A crop sprayer's boom, a tube of 16 mm diameter, has to slide into this part under the drone's belly and come off by hand for transport; there are two per aircraft, 600 a year. Along the boom's axis, from the aircraft's middle, the tube's inner end lies at 168 mm and its cross hole for a 5 mm quick-release pin at 209 mm; the belly's moulded floor, 10 mm above the axis, offers two M4 screws from above at 132 and 160 mm, in a recess 23 mm wide that starts at 118 mm and opens through the belly's rounded side near 198 mm. The boom weighs 0.25 kg with its centre of mass near 700 mm, landings reach 3 g, and everything gets wet with spray.

In a 3 g landing the boom bends its socket with about 3.5 N·m at the mouth. A bore 50 mm deep turns that into roughly 70 N at each end, and 16.1 mm lets the tube slide without rattling much. A small cone at the mouth helps to find it.

The block is 96 mm long and 20 mm square, which fits the recess's width and leaves almost 2 mm of wall beside the tube. It starts at 122 mm, so its last 20 mm, with the pin's hole, stand out past the belly. Behind the tube's end the bore narrows to 10 mm. Both M4 threads lie there, in 5 mm of metal, so the screws can't touch the tube. The outer one pulls about 105 N in the landing.

The pin's hole crosses level, 9 mm from the mouth, where a hand reaches it from the side. I saw the block from 6061-T6 square bar, mill it and anodise it against the spray.

CAD program (build123d, mm):

```python
"""Boom socket. x = 0 is its inner end, 122 mm from the aircraft's middle along the boom's axis; z points up to the belly."""

from build123d import *

DOWN = (Align.CENTER, Align.CENTER, Align.MAX)
ALONG_X = Rot(0, 90, 0)  # lays a piece's z along +x
ALONG_Y = Rot(-90, 0, 0)  # lays a piece's z along +y
LEAD_IN = 0.4
BOOM_ROOT = 168
BLOCK_X = 122
BLOCK_L = 96
BLOCK_W = 20
BLOCK_BORE = 16.1
BLOCK_WAY = 10
BOOM_BOLT_XS = (132, 160)
BOOM_PIN_X = 209
BOOM_PIN_HOLE = 5.2

with BuildPart() as block:
    Box(BLOCK_L, BLOCK_W, BLOCK_W, align=(Align.MIN, Align.CENTER, Align.CENTER))
    with Locations(Pos(BLOCK_L, 0, 0) * ALONG_X):
        CounterBoreHole(BLOCK_WAY / 2, BLOCK_BORE / 2, BLOCK_X + BLOCK_L - BOOM_ROOT)
        Cone(BLOCK_BORE / 2, BLOCK_BORE / 2 + LEAD_IN, LEAD_IN, align=DOWN, mode=Mode.SUBTRACT)
    with Locations(*[(x - BLOCK_X, 0) for x in BOOM_BOLT_XS]):  # M4
        Hole(2)
    with Locations(Pos(BOOM_PIN_X - BLOCK_X, 0, 0) * ALONG_Y):
        Hole(BOOM_PIN_HOLE / 2)

result = block.part
```
